A power supply must run on through a 20 ms mains gap. Two equal capacitors in parallel store the energy; choose and lay out one of them.

- The bus stands at 390 V, and the converters stop at 322 V.
- Energy to deliver between those voltages: 10.8 J each. This is half of what 1025 W of output, 40 W of converter losses and the 12 W fan take in 20 ms.
- Ripple current: up to 2 A each.
- Surrounding air: up to 65 °C.
- Height above the board: 32 mm at most. Floor space: 26 wide and 62 long, pins included.
- The two pins go through a 1.6 mm board, side by side across the width, at one end of the space.
- 200,000 a year, from a catalogue.

10.8 J between 390 and 322 V needs 2 × 10.8 / (390² − 322²) = 446 µF. The next common value is 470 µF, which gives 11.4 J. One that is 20% low has only 376 µF and gives 9.1 J, which is 16% short: two of these would last about 17 ms, not 20.

So the pair alone can miss the 20 ms. I therefore ask the main board's designer for two more capacitors, of 100 µF and 420 V each, in parallel on the bus. At most 22 in diameter and 25 high, they can stand upright between the boost choke and the transformers, one on each side of the board screw there. With all four 20% low that makes 912 µF, against the 892 µF needed. A pair of 560 µF would also do without them, but at this diameter their cans would be about 66 long, too long for the floor space.

I choose an aluminium electrolytic for 420 V, 105 °C and 2 A of ripple. Its can is 25 mm in diameter and 55 long. Upright it would be far over the 32 mm limit, so it lies on the board, 25 mm high.

The leads leave the end at the can's axis, 12.5 mm up, and turn down to the board 2.5 mm in front of that end. They stand 10 mm apart. Since the leads alone would let a 45 g can shake, it is also bedded in silicone.

The part in CadQuery (millimetres):

```python
"""Bulk capacitor."""

import cadquery as cq

BOARD_T = 1.6
BULK_D = 25
BULK_L = 55
BULK_PINS = [(5, 0), (-5, 0)]


def block(x0, x1, y0, y1, z0, z1):
    return cq.Workplane("XY", origin=(x0, y0, z0)).box(
        x1 - x0, y1 - y0, z1 - z0, centered=False
    )


def leads(pins, d, rise):
    """Round leads through the board, with a shoulder that stands on it."""
    pin = cq.Workplane("XY").pushPoints(pins).circle(d / 2).extrude(-(BOARD_T + 1.2))
    shoulder = cq.Workplane("XY").pushPoints(pins).circle(d / 2 + 0.4).extrude(rise)
    return pin.union(shoulder)


can = (
    cq.Workplane("XZ", origin=(0, -2.5, BULK_D / 2))
    .circle(BULK_D / 2)
    .extrude(BULK_L)
    .edges("%CIRCLE")
    .fillet(1)
)
can = can.union(leads(BULK_PINS, 1.4, BULK_D / 2))
for x, _ in BULK_PINS:
    can = can.union(block(x - 1.1, x + 1.1, -3, 1.1, BULK_D / 2 - 0.5, BULK_D / 2 + 0.5))

result = can
```
